Wires for a robot's wrist pass through the middle of a hollow, grease-filled gear drive. A fixed tube keeps them apart from the turning gears. Distances run forward from the back face of the gear housing.

- Housing: aluminium floor 8.5 mm thick, to be bored to suit, with a shallow recess up to 27 mm across on its gear side, from 8.5 to 10 mm.
- Gear and reducer: turning bore of 24 mm, from 11 to 72 mm.
- A lip seal in the turning forearm runs on the tube at 78 to 80 mm, at up to 415°/s.
- The tube may reach 100 mm forward.
- Clear way for wires and their plastic liner: at least 17 mm.
- No grease may pass the joint with the housing.
- 400 a year.

The 24 mm bore outside and the 17 mm way inside leave little room for a wall. A steel tube of 22 mm with an 18 mm bore keeps 1 mm clear of the turning reducer and has 2 mm of wall.

The lip seal runs straight on it. At 415°/s the surface passes at only 80 mm/s, so turned C45 serves without hardening.

The rear end is 0.04 mm oversize for 7 mm and is pressed into the housing's floor, which holds the tube and closes the joint. A collar 26 mm across and 1.5 mm thick drops into the recess and sets the depth without standing in the gears' way.

The tube is 88.5 mm long and ends 9 mm beyond the seal's lip. The slim chamfer there comes down to only 20.6 mm, where a seal for 22 mm wants about 19.5 mm, so its lip could catch on the end. The seal is therefore slipped on over a thin, greased mounting sleeve, which is then drawn off forward. Both mouths are broken inside. It is turned from drawn tube, which leaves little to bore.

CAD program (FreeCAD, mm):

```python
"""J4 cable tube. Z runs forward, and the gear housing's back face lies at z = 200."""

import FreeCAD as App
import Part
from FreeCAD import Vector

TIGHT = 0.04  # press fits of tubes and large bearing rings: twice the 0.01 + 0.01 that bore and seat are held to
ELBOW_NOSE = 200
J4_WEB = 289
J4_TUBE_D = 22
J4_FLOOR = 210
J4_COLLAR_T = 1.5


def tube_profile(d, wall, start, collar, collar_t, end):
    """A cable tube: pressed in up to its collar, with both mouths broken for the harness."""
    bore = d - 2 * wall
    return [(bore + 1.6, start), (d - 1, start), (d + TIGHT, start + 1), (d + TIGHT, collar), (d + 4, collar), (d + 4, collar + collar_t), (d, collar + collar_t),
            (d, end - 2), (d - 1.4, end), (bore + 1.6, end), (bore, end - 0.8), (bore, start + 0.8)]


J4_TUBE = tube_profile(J4_TUBE_D, 2, ELBOW_NOSE + 0.5, J4_FLOOR - J4_COLLAR_T, J4_COLLAR_T, J4_WEB)

points = [Vector(d / 2, 0, z) for d, z in J4_TUBE]
section = Part.Face(Part.makePolygon(points + points[:1]))

result = section.revolve(Vector(0, 0, 0), Vector(0, 0, 1), 360)
Part.show(result)
```
